- Carries the electronics inside a round dry case with a Ø221 bore; lifts out upward for service.
- Datum: the bore's axis; x sideways, y toward the probes.
- Stands on four M5 spacers at (±58, 9) and (±58, -69).
- Two boards on M3 standoffs: 100 x 56 at (0, -13), holes 90 x 46; 100 x 52 at (0, -69), holes 90 x 42.
- Two motor controllers at (±76, -12), M3 holes 52 apart along y. They need their heat carried off.
- Antenna with an M6 stud at (-76, -58).
- Four probes below at (±14.1, 31.9) and (±14.1, 60.1); a Ø30 socket goes straight down over each.
- Battery leads rise at (70, -54). Other leads come up on the probes' side. All carry plugs already.
- 50 a year.

Plugs are wider than their leads, so no lead should pass a closed hole. I cut the disc off straight at y = 22, and everything on the probes' side rises behind that edge. The battery's leads get a 16 mm notch, open to the rim.

A bay 66 mm wide takes the edge back to y = 15. The socket over the nearer probes reaches y = 16.9, so it passes with about 2 mm to spare. The larger board ends at the same line.

The disc is Ø215, 3 mm clear of the bore all round, and just covers the corners of the rear board.

It is 1.5 mm 5052-H32 sheet, laser cut, with the controllers screwed flat to it so that it spreads their heat. Standoffs and nuts are pressed into twelve 4.2 mm holes, which are drilled and reamed because they need a true bore. The outline's corners are rounded and the part is tumbled, since leads rub past it.

CAD program (build123d, mm):

```python
"""Tray. Every lead from below passes its straight edge or its open notch, so that it goes in and out with nothing to thread."""

from build123d import *

SHEET = 1.5
BATTERY_Y = -30
BATTERY_LEAD = (70, -24)
PILLAR_PITCH = (116, 78)
PLATE_HOLE = 6
TRAY_D = 215
TRAY_EDGE = 22
TRAY_NOTCH = 16
TRAY_BAY = (66, 15)  # a bay in that edge lets the probes' socket pass: its width and its y
ESC_AT = (76, -12)
ESC_PITCH = 52
WHIP_AT = (-76, -58)
BOARD_INSET = 5
MAIN_BOARD, MAIN_Y = (100, 56), -13
POWER_BOARD = (100, 52)
POWER_Y = -69
CLINCH_HOLE = 4.2


def corners_of(width, depth, centre=(0, 0)):
    return [(centre[0] + i * width / 2, centre[1] + j * depth / 2) for i, j in ((1, 1), (-1, 1), (-1, -1), (1, -1))]


def board_holes(size, y=0):
    return corners_of(size[0] - 2 * BOARD_INSET, size[1] - 2 * BOARD_INSET, (0, y))


PILLARS = corners_of(*PILLAR_PITCH, (0, BATTERY_Y))
BATTERY_RISER = (BATTERY_LEAD[0], BATTERY_Y + BATTERY_LEAD[1])
STANDOFFS = board_holes(MAIN_BOARD, MAIN_Y) + board_holes(POWER_BOARD, POWER_Y)
ESC_SCREWS = [(side * ESC_AT[0], ESC_AT[1] + end * ESC_PITCH / 2) for side in (1, -1) for end in (1, -1)]

with BuildPart() as part:
    with BuildSketch() as flat:
        Circle(TRAY_D / 2)
        with Locations((0, TRAY_EDGE)):
            Rectangle(TRAY_D, TRAY_D / 2, align=(Align.CENTER, Align.MIN), mode=Mode.SUBTRACT)
        SlotCenterPoint((TRAY_D / 2, BATTERY_RISER[1]), BATTERY_RISER, TRAY_NOTCH, mode=Mode.SUBTRACT)
        with Locations((0, TRAY_BAY[1])):
            Rectangle(TRAY_BAY[0], TRAY_D / 2, align=(Align.CENTER, Align.MIN), mode=Mode.SUBTRACT)
        fillet([v for v in flat.vertices() if v.Y > 1 or Vector(v).length > TRAY_D / 2 - 0.1 and v.Y < -1], 3)
        for places, d in ((PILLARS, PLATE_HOLE), ([WHIP_AT], 6.5), (STANDOFFS + ESC_SCREWS, CLINCH_HOLE)):
            with Locations(places):
                Circle(d / 2, mode=Mode.SUBTRACT)
    extrude(amount=SHEET)

result = part.part
```
